A cabinet needs a surround behind its service door, to carry the seal and give the lock something to grip. All heights are from the floor. The surround stands on a 5 mm base plate, between uprights 436 mm apart, and meets a folded panel edge at 621 to 622.5 mm. Its front face lies 30 mm behind the cabinet's front. In front of its foot runs a hollow rail, the door's sill, with its top at 34 mm and its back open. The door is 25 mm deep and covers 34 to 619 mm, with 8 mm foam between. The lock sits at 530 mm, and its cam swings up to 585 mm with its gripping face 33 mm behind the cabinet's front. An electrical tray 400 mm wide, with its top at 560 mm, must go in through the opening. We build 500 a year, for washed floors.

The lock's cam grips 33 mm behind the front and the seal face lies at 30 mm, so the frame is a flat 3 mm plate. It is laser cut from 304 stainless, which stands the washing and welds to the cabinet.

The opening is 406 mm wide, which passes the 400 mm tray with 3 mm each side. That leaves a 15 mm band at each side for the foam. The door's 25 mm depth squeezes the 8 mm foam to 5 mm.

The opening runs from 49 to 571 mm. Its top clears the tray by 11 mm and still leaves the cam 14 mm of plate to grip. The plate continues down to the base, so it also shuts off the hollow sill in front of it. The opening's corners have a 3 mm radius.

CAD program (CadQuery, mm):

```python
"""Door frame. Carries the door's seal, takes its cam, and shuts the rail's hollow off from the inside."""

import cadquery as cq

WIDTH = 520
SHEET = 1.5
POST = 42
LIP = 15
RAIL_Z = 34
PANEL_Z = 621
BAY = WIDTH - 2 * POST
BASE = 5
FRAME = 3
LINTEL = 50

opening = (
    cq.Workplane("XY", origin=(0, RAIL_Z + LIP, 0))
    .box(BAY - 2 * LIP, PANEL_Z - LINTEL - RAIL_Z - LIP, FRAME, centered=(True, False, False))
    .edges("|Z")
    .fillet(3)
)

frame = (
    cq.Workplane("XY", origin=(0, BASE, 0))
    .box(BAY, PANEL_Z + SHEET - BASE, FRAME, centered=(True, False, False))
    .cut(opening)
)

result = frame
```
